- Hangs a spray pipe under a boom wing, three to a wing.
- Pipe: stainless steel 304, 12.7 mm outside, 1 mm wall. Its axis is 24.5 mm below the wing's axis.
- Wing: aluminium tube 28.6 mm square, wall 2 mm, with a 10.5 mm hole in its lower wall and a 6 mm hole in its upper wall, in line.
- An M5 screw, 10 mm long, comes in from above.
- Each carries about 2 N of pipe, liquid and nozzles, and must stand knocks of 50 N at the pipe's axis.
- The thin wing tube must not be squeezed.
- Always wet with crop chemicals. The pipe must come off for cleaning.
- 300 a year.

Clamping the pipe from below would pull the wing's two thin walls together. So the post passes through the lower wall and stops against the inside of the upper one. The screw then grips only that 2 mm wall.

This sets the length at 30.4 mm, from the pipe's crown to the upper wall. The foot is welded to the pipe, so the post is 304 as well, and both are passivated together.

I take 9.525 mm bright bar, which leaves about 0.5 mm all round in the 10.5 mm hole for welding spread. Its top is faced, chamfered, drilled and tapped. A foot faced and chamfered in the same way would touch the round pipe only along a line, and stand 2.6 mm clear of it at the sides, too far for a sound weld on a 1 mm wall. So the foot has a saddle of 6.35 mm radius in place of a chamfer, cut 2.15 mm deep in a blank 32.6 mm long, which keeps the 30.4 mm above the pipe's crown. The M5 thread is 11 mm deep; the screw uses 8.

A knock of 50 N at the pipe, 37 mm below the upper wall, gives 1.8 N m, or about 23 MPa in the tapped end. Undoing three screws from above frees the pipe from the wing.

The part in CadQuery (millimetres):

```python
"""Pipe post, upright: z = 0 is the top of its saddle, on the pipe's crown, 18.15 below the wing's axis. The pipe lies along X."""

import cadquery as cq

PITCH = {3: 0.5, 4: 0.7, 5: 0.8, 6: 1, 8: 1.25, 10: 1.5}
TUBE_WALL = 2
WING = 28.575
PIPE_D = 12.7
PIPE_DROP = 24.5
POST_D = 9.525


def half_section(*points):
    """For a revolve about Z: corners as (diameter, z)."""
    return cq.Workplane("XZ").polyline([(d / 2, z) for d, z in points]).close()


def tapped_end(d, z, way, depth):
    """Corners of a blind thread in an end face, from the drill's point to the mouth."""
    core, deep = d - PITCH[d], depth + 3 * PITCH[d]
    return [(0, z + way * (deep + 0.3 * core)), (core, z + way * deep), (core, z + way * depth), (d, z + way * depth), (d, z)]


POST_L = PIPE_DROP - PIPE_D / 2 + WING / 2 - TUBE_WALL

# The bar is drawn down to the pipe's axis; the saddle's cut leaves 2.15 of it below the crown
post = half_section(
    (0, -PIPE_D / 2),
    (POST_D, -PIPE_D / 2),
    (POST_D, POST_L - 0.5),
    (POST_D - 1, POST_L),
    *tapped_end(5, POST_L, -1, 11)[::-1],
).revolve(360, (0, 0, 0), (0, 1, 0))

pipe = cq.Workplane("YZ", origin=(0, 0, -PIPE_D / 2)).circle(PIPE_D / 2).extrude(POST_D, both=True)

result = post.cut(pipe)
```
